This rod carries the piston of an oil damper and slides 42 mm in and out through a seal. Zero is the top of the piston's clamped stack; the frame is on the positive side.

Below zero, the stack is 22.3 mm thick with holes of at least 6.1 mm and is held by an M6 nut 7 mm high, at 5 Nm. Keep within 48 mm below zero. Above, a mounting eye starts at 100.3 mm, with an M10 × 1.25 thread 13.5 mm deep. Under it come a 2.5 mm seat and a 5 mm locknut.

The guide bush has a 10 mm bore. The seal's outer edge is at 39 mm when extended and 81 mm at full stroke. Seal and bush go on from the piston end. Oil at 80 bar pushes the rod out with about 630 N; damping pulls it with about 450 N. Dirt sticks to the exposed length. 100,000 a year.

A seal that runs over dirty steel needs a hard, smooth surface. I turn the rod from C45 bar, induction-harden the sliding length to about 55 HRC, grind it and hard-chrome it. The threads stay soft.

The shank is 9.94 mm before chrome, which leaves room for the plating and a running fit in the 10 mm bush. It ends 89.8 mm from the shoulder, so the seal stays 8.8 mm clear of the M10 thread at full stroke.

That thread is 22 mm long: 11.5 mm in the eye, 7.5 mm for seat and nut, and 3 mm to spare. At the other end, a 6 mm stud 31.5 mm long takes the stack and nut with 2.2 mm over; its last 11 mm are threaded. The step between stud and shank is the shoulder that the stack clamps against. A 20° lead-in there, 0.5 mm deep, lets the seal slide on uncut.

CAD program (OpenSCAD, mm):

```openscad
// Piston rod.

$fn = 96;

LEAD_IN = 0.5;  // plain chamfers
TAPER = 20;  // the angle of those that a seal or a press fit passes
TUBE_END_X = 170;
LIP_T = 1;
COLLAR_X = 58;
COLLAR_H = 26;
SHORT_SPRING_FITTED = 48.5;
LONG_SPRING_FITTED = 91;
SPACER_T = 7;
UPPER_SEAT_T = 2.5;
UPPER_SEAT_DISH = 6;
LOWER_SEAT_T = 1;
ROD_D = 10;
ROD_UNDER = 0.06;  // room for the chrome and the running fit
ROD_THREAD_L = 22;
ROD_IN_EYE = 11.5;
STUD_D = 6;
STUD_L = 31.5;
BUFFER_L = 18.4;
BUFFER_SQUEEZE = 0.4;  // under the springs' lowest preload; 0.9 under their highest
CHAMBER_H = 3.5;
POCKET_H = 7.3;
WASHER_T = 2;
GUIDE_BUSH_L = 10;
GUIDE_BUSH_SUNK = 0.5;
WASHER_X = TUBE_END_X - LIP_T - WASHER_T;
GUIDE_H = GUIDE_BUSH_SUNK + GUIDE_BUSH_L + CHAMBER_H + POCKET_H;
GUIDE_X = WASHER_X - GUIDE_H;
SHOULDER_X = GUIDE_X - BUFFER_L + BUFFER_SQUEEZE;
SHORT_X = COLLAR_X + COLLAR_H + LOWER_SEAT_T;
SPACER_X = SHORT_X + SHORT_SPRING_FITTED;
LONG_X = SPACER_X + SPACER_T;
SEAT_X = LONG_X + LONG_SPRING_FITTED;
SEAT_FLOOR_X = SEAT_X - UPPER_SEAT_DISH;
NECK_X = SEAT_FLOOR_X + UPPER_SEAT_T;
ROD_L = NECK_X + ROD_IN_EYE - SHOULDER_X;
RUN = 1 / tan(TAPER);  // length of a lead-in for each mm of its depth

r = (ROD_D - ROD_UNDER) / 2;
end_chamfer = 2 * LEAD_IN;

module rod() {
    rotate_extrude()
        polygon([
            [0, -STUD_L],
            [STUD_D / 2 - end_chamfer, -STUD_L],
            [STUD_D / 2, -STUD_L + end_chamfer],
            [STUD_D / 2, 0],
            [r - LEAD_IN, 0],  // seal and bush go on from this end
            [r, LEAD_IN * RUN],
            [r, ROD_L - ROD_THREAD_L],
            [ROD_D / 2, ROD_L - ROD_THREAD_L],
            [ROD_D / 2, ROD_L - end_chamfer],
            [ROD_D / 2 - end_chamfer, ROD_L],
            [0, ROD_L],
        ]);
}

rod();
```
